A robot arm slews on a crossed roller bearing. This piece holds the bearing's outer ring above a mounting plate, in line with the drive below.

From the plate's top face, z up:
- Plate: bore 72, eight M3 threads on 113, first at 22.5°. The drive's own pilot fills the lower 3 mm of the 8 mm deep bore.
- Bearing: 106 outside, 8 high, its underside at z = 16
- A flat clamp ring lies on top and is held by the same eight screws, which pass right through.
- The turning flange inside is up to 95 across near the bearing and 54 across below it.
- Tilting moment: 130 N m
- Dry side of the seals; light weight matters
- 20 a year

Bearing seat and pilot must share an axis, so this is turned work: thick 6061-T6 tube, with the seat bored first and the pilot turned in the second chucking.

The pilot enters the plate by 3 mm, which leaves 2 mm to the drive's pilot. The seat is 106 across and 7.8 deep, from the shoulder at z = 16 to the top at z = 23.8, so a bearing of full height stands 0.2 mm proud and the clamp presses on it first. A seat 8 deep wouldn't surely clamp it: bearing rings may be about 0.1 mm under their nominal height, and then the clamp would rest on this piece and leave the outer ring loose. With the seat's depth held to ±0.05, even such a ring stands at least 0.05 mm proud. Below the seat the bore is 103. That leaves a 1.5 mm shoulder under the outer ring and 4 mm round the turning flange.

The outside is 120, which gives the 3.4 screw holes 1.8 mm of wall on each side. Between the screws that metal does little, so I mill it back to 108 up to z = 14. The remaining 2.5 mm wall sees 130,000 / (π × 52.75² × 2.5) = 6 MPa. The full ring stays round the bearing, where roundness counts.

CAD program (build123d, mm):

```python
"""Turret ring."""

import math
from functools import cache
from build123d import *

TURRET_PLATE = (48, 56)
TURRET_BEARING = (90, 106, 8)
BEARING_PROUD = 0.2                                   # over the ring's top, so that the clamp presses on the bearing first; seat depth ±0.05
TURRET_RING = 120
TURRET_RING_PCD = 113
REDUCER_PILOT = 72
PEDESTAL_FOOT = 80
CLEAR = {2: 2.4, 2.5: 2.9, 3: 3.4, 4: 4.5, 5: 5.5, 6: 6.6}
EDGE, SLIP = 0.4, 0.04                                # lead-in; play of a pilot, or the gap for retaining compound
DOWN = (0, 0, -1)
CUT = Mode.SUBTRACT


def polar(radius, angle):
    return radius * math.cos(math.radians(angle)), radius * math.sin(math.radians(angle))


def ring(count, pcd, z, first=0):
    """A bolt circle."""
    return [(*polar(pcd / 2, first + 360 * k / count), z) for k in range(count)]


def seats(points, out):
    return [Plane(point, z_dir=out).location for point in points]


def section(outside, inside=None, edge=EDGE):
    """Half section of a round piece. Each side is its first z, then (diameter, to z) for a step or (diameter, diameter, to z) for a cone. Square outer corners get a lead-in."""
    def walk(steps):
        z, points = steps[0], []
        for *diameters, end in steps[1:]:
            points += [(diameters[0] / 2, z), (diameters[-1] / 2, end)]
            z = end
        return points

    loop = walk(outside) + walk(inside or [outside[0], (0, outside[-1][-1])])[::-1]
    loop = [Vector(r, 0, z) for k, (r, z) in enumerate(loop) if (r, z) != loop[k - 1]]
    points = []
    for before, corner, after in zip(loop[-1:] + loop, loop, loop[1:] + loop[:1]):
        come, go = corner - before, after - corner
        if edge and corner.X > 0 and abs(come.dot(go)) < 1e-9 and come.cross(go).Y < 0 and min(come.length, go.length) > 2.4 * edge:
            points += [corner - come.normalized() * edge, corner + go.normalized() * edge]
        else:
            points.append(corner)
    return Face(Wire.make_polygon(points))


def holes(points, out, d, depth):
    """Holes into the face that looks toward out."""
    with Locations(*seats(points, out)):
        Cylinder(d / 2, depth, align=(Align.CENTER, Align.CENTER, Align.MAX), mode=CUT)


def scallops(pcd, count, core, low, high, boss=4.5, first=0):
    """Takes a flange back to its core between its screws."""
    with BuildSketch(Plane.XY.offset(low)) as gaps:
        Circle(pcd)
        Circle(core / 2, mode=CUT)
        with PolarLocations(pcd / 2, count, first):
            Rectangle(4 * boss, 2 * boss, mode=CUT)
        fillet([corner for corner in gaps.vertices() if abs(math.hypot(corner.X, corner.Y) - core / 2) < 0.01], 5.5)
    extrude(gaps.sketch, high - low, mode=CUT)


TURRET_TOP = PEDESTAL_FOOT - TURRET_PLATE[0]
TURRET_SEAT = TURRET_TOP - TURRET_BEARING[2]


@cache
def make_turret_ring():
    """It centres in the turret plate's bore, over the reducer's pilot. Here z = 0 is the plate's underside, 8 below its top face."""
    low, outside, top = TURRET_PLATE[1] - TURRET_PLATE[0], TURRET_BEARING[1], TURRET_TOP - BEARING_PROUD
    with BuildPart() as part:
        revolve(section([low - 3, (REDUCER_PILOT - SLIP, low), (TURRET_RING, top)], [low - 3, (REDUCER_PILOT - 4, low + 2), (outside - 3, TURRET_SEAT), (outside, top)]), Axis.Z)
        scallops(TURRET_RING_PCD, 8, outside + 2, low, TURRET_SEAT - 2, first=22.5)
        holes(ring(8, TURRET_RING_PCD, low, 22.5), DOWN, CLEAR[3], TURRET_TOP - low)
    return part.part


result = make_turret_ring()
```
